Design the winding key of a small clockwork toy, used by children from three years up. Distances run along the shaft from the toy's middle.

- The shaft is a 2.4 mm square with a pointed end at 20.5. Its corners lie on 2.9 mm, and swell inward from 15.8 to reach 3.14 at 11.8.
- The toy's wall has its outer face at 21.5, with a 6 mm hole round the shaft.
- A hanging arm passes behind the key: its front is 4.9 mm behind the shaft's axis, and it reaches out to 33 there, and to 35 from 14 mm above the axis. The part that fingers turn must swing clear of it.
- Normal winding takes 45 N mm. The safety test applies 0.34 N m.
- The key must stay on while the toy walks and rocks, and pull off by hand.
- No sharp edges; bright finish; 16,000 a year.

A flat wing to turn and a square socket to drive can come from one blank, with nothing to braze or rivet. I use 1.0 mm DC01. A press sinks the stem as a trough. The piece is tumbled to round the edges; then a closing die rolls the stem shut round a square mandrel. Nickel plating comes last: the outside of the stem's corners stretches by 45% in rolling, and bright nickel would crack and flake there.

The socket is 2.5 mm square and starts at 13, which gives 7.5 mm on the shaft. Inside it measures 3.04 mm across the corners, so it wedges where the shaft's corners swell to that size, near 13.5. That holds the key on. The stem is 5.0 mm across its outer corners and passes the 6 mm hole.

The stem opens gradually into the wing between 27.5 and 35.4. The two round lobes lie beyond 38, outside the arm. The wing is 33 mm wide; with lobe centres 22 mm apart, fingers press with 2 N in winding and 15 N in the test.

The part in build123d (millimetres):

```python
"""Key. One blank: the wing stays flat, and the stem is pressed to a trough and rolled shut."""

from math import acos, degrees, radians, sin, sqrt
from build123d import *

KEY_T, STEM_FROM, STEM_SEAM = 1.0, 13, 0.06
SOCKET_AF, SOCKET_R = 2.5, 0.6  # inside the stem
KEY_NECK = [(27.5, 45, 45, 1, 1), (29, 45, 45, 0.85, 0.75), (30.5, 44, 42, 0.5, 0.3), (32, 37, 22, 0.2, 0), (33.2, 25, -5, 0.12, 0), (34.3, 11, -11, 0.5, 0), (35.4, 0, 0, 1.3, 0)]
LOBE_X, LOBE_Z, LOBE_R, WING_VALLEY_X, WING_VALLEY_R = 43.2, 11, 5.5, 46, 0.8
SIDES = (-1, 1)
X, Y, Z = Vector(1, 0, 0), Vector(0, 1, 0), Vector(0, 0, 1)


def key_section(x, slope, turn, skirt, closed):
    """The edges of the sheet across the stem: (outside, inside), each from rim to rim. Closed, it is a square tube on its diagonal."""
    side, corner = SOCKET_AF - 2 * SOCKET_R, radians(45) * (SOCKET_R + KEY_T / 2)
    runs = [(corner, slope), (side, 0), (corner, turn), (corner * skirt, 45 * closed), (side * skirt, 0), ((corner - STEM_SEAM / 2) * skirt, 43 * closed)]
    at, ahead, spots = Vector(x, 0, 0), Y, [(Vector(x, 0, 0), Y)]
    for length, angle in runs:
        for _ in range(2):
            chord = length / 2 * (sin(radians(angle / 4)) / radians(angle / 4) if angle else 1)
            at, ahead = at + ahead.rotate(Axis.X, angle / 4) * chord, ahead.rotate(Axis.X, angle / 2)
            spots.append((at, ahead))
    widest, faces = Z * spots[6][0].Z, []
    for s in SIDES:
        half = [at - widest + X.cross(ahead) * s * KEY_T / 2 for at, ahead in spots]
        points = [*(Vector(p.X, -p.Y, p.Z) for p in half[:0:-1]), *half]
        spans = zip(points[::2], points[1::2], points[2::2], [*reversed(runs), *runs])
        faces.append([Edge.make_three_point_arc(a, b, c) if angle else Edge.make_line(a, c) for a, b, c, (_, angle) in spans])
    return faces


def key_rows(folded):
    return [(*row[:-1], row[-1] * folded) for row in KEY_NECK]


def key_wing():
    outside, _ = key_section(*KEY_NECK[-1])
    root = Vector(KEY_NECK[-1][0], (outside[-1] @ 1).Y)
    reach = Vector(LOBE_X, LOBE_Z) - root
    touch = root + reach.rotate(Axis.Z, 90 - degrees(acos(LOBE_R / reach.length))).normalized() * sqrt(reach.length**2 - LOBE_R**2)
    valley = (WING_VALLEY_X, LOBE_Z - sqrt(LOBE_R**2 - (WING_VALLEY_X - LOBE_X) ** 2))
    with BuildSketch() as outline:
        with BuildLine():
            Polyline((root.X, 0), root, touch)
            ThreePointArc(touch, (LOBE_X, LOBE_Z + LOBE_R), valley)
            Polyline(valley, (WING_VALLEY_X, 0), (root.X, 0))
        make_face()
        mirror(about=Plane.XZ)
        fillet(outline.vertices().filter_by(lambda v: abs(v.X - WING_VALLEY_X) < 1e-3 and abs(v.Y) > 1), WING_VALLEY_R)
    return outline.sketch


folded = True

rims = lambda outside, inside: (Edge.make_line(inside[end] @ -end, outside[end] @ -end) for end in (0, -1))
sections = [Wire([*outside, *inside, *rims(outside, inside)]) for outside, inside in (key_section(*row) for row in key_rows(folded))]
with BuildPart() as key:
    extrude(Face(sections[0]), amount=KEY_NECK[0][0] - STEM_FROM, dir=-X)
    add(Solid.make_loft(sections))
    extrude(key_wing(), amount=KEY_T / 2, both=True)

result = key.part
```
